- The three-phase coil of a slotless spindle motor: 164 W in the gap at 80,000 rpm, from 7.1 A and 7.7 V a phase.
- Field about 0.3 T, two poles.
- z runs rearward from the front face of a 30 mm long core.
- Liner in the core: Ø13.5 bore, z −0.5 to 36.7. The finished coil must slide into it from the front.
- Rotor: Ø7.4. A Ø8 bearing must also pass through the coil.
- Housing ahead: Ø15.6 throat from z −1 to 0, then Ø18. A bearing guard begins at z −6.2.
- Housing behind: bearing seat at z 37.5.
- Three leads, 1.4 mm thick, leave sideways at the front. They pass the throat with the coil, which enters the housing from the rear.
- Air cools it.
- Volume: 1,500 a year.

The passing bearing sets the bore: 8.2 mm leaves it 0.1 mm a side and gives the rotor a 0.4 mm air gap. The liner's 13.5 mm bore sets the outside, 13.4 mm.

The coil is wound from self-bonding copper wire on a mandrel, pressed and bonded. Each phase has 14 turns of six 0.335 mm strands. That is 44 mm² of copper in an 88 mm² ring, about half, which pressing can reach. The strands run at 13 A/mm², so the cooling air is essential. The mandrel's fins leave 0.1 mm between the six phase belts. The heads close these gaps at both ends, so the fins must be loose blades: the mandrel is drawn out first, then they are lifted inward and out through the bore.

Only the front head, 5.4 mm long, is flared, to 15 mm. Behind the flare, belts and 6.7 mm rear head alike are 13.4 mm across, so that the coil can go in rear end first. At 13.5 mm, the liner's own bore, it would have no play and wouldn't slide. 13.4 mm leaves 0.05 mm a side, which the impregnating resin then fills to hold the coil.

A flat pressed into the front head, 6.2 mm from the axis, leaves 1.6 mm under the throat for the leads.

The part in build123d (millimetres):

```python
"""Winding. Only the front head is flared, so the finished coil slides into the core."""

from build123d import *

CORE_L = 30
WINDING_BORE, WINDING_D, HEAD_D, FRONT_HEAD_L, REAR_HEAD_L = 8.2, 13.4, 15, 5.4, 6.7  # slides into the liner's 13.5 bore; the end turns fill up to 53% of each head
BELTS = 6
BELT_GAP = 0.1
CUFF = 0.5  # the liner stands past the core's front edge
LEAD_FLAT, LEAD_FLAT_L = 6.2, 2.3  # pressed into the front head: the leads lie forward on it to pass the housing's throat


def turned(*outline, mode=Mode.ADD):
    """Revolves an outline of (diameter, z), closed along the axis."""
    with BuildSketch(Plane.XZ) as half:
        Polygon((0, outline[0][1]), *[(d / 2, z) for d, z in outline], (0, outline[-1][1]), align=None)
    revolve(half.sketch, Axis.Z, mode=mode)


def bore(d, start, end):
    turned((d, start), (d, end), mode=Mode.SUBTRACT)


UP = (Align.CENTER, Align.CENTER, Align.MIN)

flare = CUFF + (HEAD_D - WINDING_D) / 2
with BuildPart() as winding:
    turned((HEAD_D, -FRONT_HEAD_L), (HEAD_D, -flare), (WINDING_D, -CUFF), (WINDING_D, CORE_L + REAR_HEAD_L))
    bore(WINDING_BORE, -FRONT_HEAD_L, CORE_L + REAR_HEAD_L)
    with PolarLocations(WINDING_D / 2, BELTS):  # the mandrel's fins leave a gap between the phase belts
        Box(WINDING_D / 2, BELT_GAP, CORE_L, align=UP, mode=Mode.SUBTRACT)
    with Locations((LEAD_FLAT, 0, -FRONT_HEAD_L)):
        Box(HEAD_D, HEAD_D, LEAD_FLAT_L, align=(Align.MIN, Align.CENTER, Align.MIN), mode=Mode.SUBTRACT)

result = winding.part
```
